Wet printing pins are dried by air sucked past them through a perforated lid into a small vacuum chamber, and the joint under that lid must not leak. The chamber's mouth is 60 × 22 mm with 4.5 mm corner radii. Around it, centred on the same axes, runs a step 4 mm wide and 1.6 mm deep, with 6.5 mm outer corner radii and no wall on the chamber side. The flat lid is screwed down metal to metal on the rim outside the step. The seal sees 0.3 bar of suction, water drops and room temperature, and must survive the lid's removal for cleaning. Forty a year are needed.

Since the lid lands on metal, the step's depth fixes how far the seal is squeezed, and only its free thickness is left to choose. Silicone sheet 2 mm thick is compressed to 1.6 mm, or 20%. A 1.5 mm sheet would not touch the lid, and 2.5 mm would be squeezed by 36%.

The ring is laser cut from flat sheet, which needs no die at this volume. Its inner edge follows the 60 × 22 mm mouth. Its outer edge is 67.6 × 29.6 mm, 0.2 mm clear of the step's wall all round, so it drops in without buckling.

Rubber keeps its volume. The 3.8 × 2 mm section becomes 7.6 / 1.6 = 4.75 mm wide, so it fills the 4 mm step and bulges about 0.75 mm into the open chamber. Suction pulls it inwards with only 0.03 N/mm² × 1.6 mm = 0.05 N per millimetre, which the friction of the squeezed faces resists.

The model, in CadQuery:

```python
"""Dryer gasket, drawn free in its step. z = 0 is the underside of the dryer's body, whose rim is at z = 17."""

import cadquery as cq

GASKET_W, GASKET_T, GASKET_SEAT = 4, 2, 1.6  # the step's width, the sheet's free thickness and the step's depth: squeezed by 20% under the lid
DRYER_SIZE = (84, 40, 17)
PLENUM = (60, 22, 14)


def plenum(grow):
    return (
        cq.Workplane("XY", origin=(0, 0, DRYER_SIZE[2] - GASKET_SEAT))
        .rect(PLENUM[0] + 2 * grow, PLENUM[1] + 2 * grow)
        .extrude(GASKET_T)
        .edges("|Z")
        .fillet(4.5 + grow / 2)
    )


gasket = plenum(GASKET_W - 0.2).cut(plenum(0))

result = gasket
```
